- Closes the top of a vehicle's base, under a cabinet that carries a robot arm.
- It lies on six posts, 32 mm in diameter, with 1 mm chamfers and M10 threads. From the base's centre they stand at x ±130, y ±280 and at x ±125, y 0. Post tops are 294 mm above the floor.
- The cabinet's floor lies on top, at 300 mm. Four of the screws pass through both. The other two hold the plate alone, and their heads stand in 18 mm holes in that floor.
- Plastic covers surround it. The opening inside them is 566 × 786 mm, with 53 mm corner radii.
- Cables rise through the cabinet floor's opening: 400 × 150 mm, 20 mm corners, centred at y −108.
- Load: about 1,000 N down on one post.
- Indoors; 40 a year.

The plate is mostly a lid. The cabinet's weight goes straight down through it into the posts, so it is squeezed and hardly bent: 1,000 N on a post's 30 mm face, less the 11 mm hole, is 1.6 MPa. Soft, corrosion-resistant 5052 sheet is enough, laser-cut with no bends and no threads.

The two screws that hold the plate alone press harder. A 16 mm head round an 11 mm hole bears on 106 mm². At the 49 N m usual for class 8.8 it pulls about 24.5 kN, or 231 MPa, and sinks into sheet that yields at about 190 MPa. So these two are tightened to 25 N m: 12.5 kN, or 118 MPa.

The space between posts and cabinet fixes the thickness at 6 mm. The outline is 564 × 784 mm with 53 mm corners, which leaves 1 mm to the covers along the sides, so they can be taken off without loosening the cabinet.

The cable window repeats the one above it, so no edge stands out into the cables by more than the screws' play in both holes, 1 mm. The laser leaves the window's edges sharp, and driving can rub the cables on them, so after cutting they are rounded by 0.5 mm, above and below. The six holes are 11 mm for M10, which lets the posts find their places before the screws are tightened.

CAD program (CadQuery, mm):

```python
"""Top plate. X and Y run from the base's centre; Z0 is the plate's underside, 294 mm above the floor."""

import cadquery as cq

CLEAR = {3: 3.4, 4: 4.5, 5: 5.5, 6: 6.6, 8: 9, 10: 11}
BASE_W = 580
BASE_L = 800
UPPER_INSET = 4
COVER_WALL = 3
LOAD_POINTS = (260, 560)
STAYS = 250
TOP_T = 6
POST_R = 57
WINDOW, WINDOW_Y = (400, 150), -108
WINDOW_EDGE = 0.5  # rounded after laser cutting, so that the cables don't chafe


def rounded(width, length, radius):
    return (
        cq.Workplane("XY")
        .box(width, length, TOP_T, centered=(True, True, False))
        .edges("|Z")
        .fillet(radius)
    )


def windowed(inset):
    """The base's outline, with the window for the cables."""
    outline = rounded(BASE_W - 2 * inset, BASE_L - 2 * inset, POST_R - inset / 2)
    return outline.cut(rounded(*WINDOW, 20).translate((0, WINDOW_Y, 0)))


# The window's edges, eight on each face
around_window = cq.selectors.BoxSelector(
    (-WINDOW[0] / 2 - 1, WINDOW_Y - WINDOW[1] / 2 - 1, -1),
    (WINDOW[0] / 2 + 1, WINDOW_Y + WINDOW[1] / 2 + 1, TOP_T + 1),
    boundingbox=True,
)

plate = (
    windowed(UPPER_INSET + COVER_WALL + 1)
    .edges("not |Z")
    .edges(around_window)
    .fillet(WINDOW_EDGE)
)

plate = (
    plate.copyWorkplane(cq.Workplane("XY", origin=(0, 0, TOP_T)))
    .rarray(*LOAD_POINTS, 2, 2)
    .hole(CLEAR[10])
    .rarray(STAYS, 1, 2, 1)
    .hole(CLEAR[10])
)

result = plate
```
